An electronics bay on a port vehicle needs a lid that is welded shut. Measured from the middle of the bay and the face of its back wall, the bay is 1346 mm long inside, between 6 mm walls, and the outer face of the front frame is 902 mm out. Walls and frame end level; the back wall goes on up. The neighbouring bay on the left gets its lid on the shared wall. Lead batteries inside give off hydrogen: air enters through the back wall, 286 mm left of the middle and 500 mm below the lid, and has to leave through a bought vent hood, 250 mm square, with a 100 mm opening and four M4 screws on a 220 mm square. Rain and salt spray; 80 a year.

The air should sweep the whole bay, so its way out belongs as far from its way in as the hood allows. I put the vent 535 mm right of the middle, where the hood's edge stops 13 mm short of the end wall, and 698 mm out from the back wall. Air then crosses 821 mm of the bay's length while it rises.

The lid itself is flat S235 sheet, 4 mm thick, laser-cut to 1351 × 902 mm. It reaches 2.5 mm onto each 6 mm side wall. The next lid does the same, and the 1 mm left between them is the seam for the weld. At the front it covers the frame's edge fully, and at the back it butts against the higher wall. The vent's four screws go into M4 threads cut in the sheet, so no nuts are needed inside a closed bay.

The part in OpenSCAD (millimetres):

```openscad
// Service roof. x runs from the middle of the bay and y from the middle of the vehicle, so that the back wall's face is at y = 542; z = 0 is the lid's underside.

$fn = 96;

HALF_WIDTH = 1450;
SPINE_Y = 520;
CAB_X = 1915;
CAB_WALL_T = 6;
TUNNEL_T = 12;
ROOF_T = 4;
DOOR_T = 3;
GASKET_T = 3;
CAB_IN = CAB_X - CAB_WALL_T;
BATTERY_BAY = 1230;  // inner width
SERVICE_BAY = 2 * (CAB_IN - BATTERY_BAY - CAB_WALL_T);
TUNNEL_Y = SPINE_Y + 10;  // the back wall's far face
BAY_Y = TUNNEL_Y + TUNNEL_T;
FRONT_Y = HALF_WIDTH - DOOR_T - GASKET_T;  // outer face of the door frame
VENT_D = 100;
VENT_SCREWS = [220, 220];
ROOF_VENT_AT = [535, 1240];  // x from the middle of the bay, y from the middle of the vehicle
EDGE_BREAK = 0.3;  // every cut, sawn or machined edge is broken so by hand, before coating; it is drawn on the lid's outline, not at the round holes

eps = 0.01;

// A plate of thickness t, with the cut edges of its outline broken on both faces.
module deburred(length, width, t, edge_break) {
    hull() {
        translate([0, 0, edge_break])
            cube([length, width, t - 2 * edge_break]);
        translate([edge_break, edge_break, 0])
            cube([length - 2 * edge_break, width - 2 * edge_break, t]);
    }
}

module corners(size) {
    for (a = [-1, 1], b = [-1, 1])
        translate([a * size[0] / 2, b * size[1] / 2])
            children();
}

module vent_holes() {
    circle(d = VENT_D);
    corners(VENT_SCREWS)
        circle(d = 4);
}

module roof(bay) {
    length = bay + CAB_WALL_T - 1;
    translate([-length / 2, BAY_Y, 0])
        deburred(length, FRONT_Y - BAY_Y, ROOF_T, EDGE_BREAK);
}

difference() {
    roof(SERVICE_BAY);
    translate([ROOF_VENT_AT[0], ROOF_VENT_AT[1], -eps])
        linear_extrude(ROOF_T + 2 * eps)
            vent_holes();
}
```
